Two bendable lamps stand on a small crossbar beside the tool, and this post holds the crossbar up. The bar's underside belongs 115 mm above the turntable.

An M6 screw comes up through the turntable and reaches 12.5 mm into the post. Another comes down through the bar and reaches 11 mm in. The side of a riser block is 16 mm from the post's axis, and lamp leads have to pass between them.

Bar and lamps weigh about 0.2 kg, but people will pull on them while bending the lamps: allow 50 N sideways at the top. The post turns with the table. Make it for 25 machines a year, one on each.

A hand's 50 N at 115 mm brings 5,750 N mm to the foot, so the foot's width matters more than the post's strength. I take 20 mm round bar in 6061. Inside its broken edge it can lean on a 9.5 mm radius, and the lower screw then sees about 600 N, well within an M6. Next to the riser 6 mm stay free for the leads.

The post itself bends by 50 x 115³ / (3 x 69,000 x 7,854) = 0.05 mm, so the light doesn't wander.

Bright bar already has its finished diameter. The lathe only faces it to 115, breaks the edges by 0.5 mm and taps M6 in both ends. Both threads are 15 deep, more than either screw reaches, so the post is the same at both ends and can't be fitted upside down.

CAD program (build123d, mm):

```python
"""Lamp post."""

import math
from build123d import *

POST_D = 20
POST_L = 115
PITCH = {3: 0.5, 4: 0.7, 5: 0.8, 6: 1, 8: 1.25}
LEAD_IN = 0.5
UP = (0, 0, 1)
DOWN = (0, 0, -1)
STANDING = (Align.CENTER, Align.CENTER, Align.MIN)


def seats(points, way=UP, frame=Location()):
    """A place at each point, with its z along way."""
    return [frame * Plane(origin=p, z_dir=way).location for p in points]


def boss(d, length, way=UP, points=((0, 0, 0),), mode=Mode.ADD):
    with Locations(*seats(points, way)):
        Cylinder(d / 2, length, align=STANDING, mode=mode)


def drill(d, depth, way=UP, points=((0, 0, 0),)):
    boss(d, depth, way, points, Mode.SUBTRACT)


def blind(d, depth, way, points):
    """A drilled hole that ends in the drill's point."""
    drill(d, depth, way, points)
    with Locations(*[p * Pos(0, 0, depth) for p in seats(points, way)]):
        Cone(d / 2, 0, d / 2 * math.tan(math.radians(20)), align=STANDING, mode=Mode.SUBTRACT)


def tap(m, depth, way, points):
    """A blind thread, drilled three pitches deeper."""
    drill(m, depth, way, points)
    blind(m - PITCH[m], depth + 3 * PITCH[m], way, points)


with BuildPart() as post:
    boss(POST_D, POST_L)
    chamfer(post.edges().filter_by(GeomType.CIRCLE), LEAD_IN)
    tap(6, 15, UP, [(0, 0, 0)])
    tap(6, 15, DOWN, [(0, 0, POST_L)])

result = post.part
```
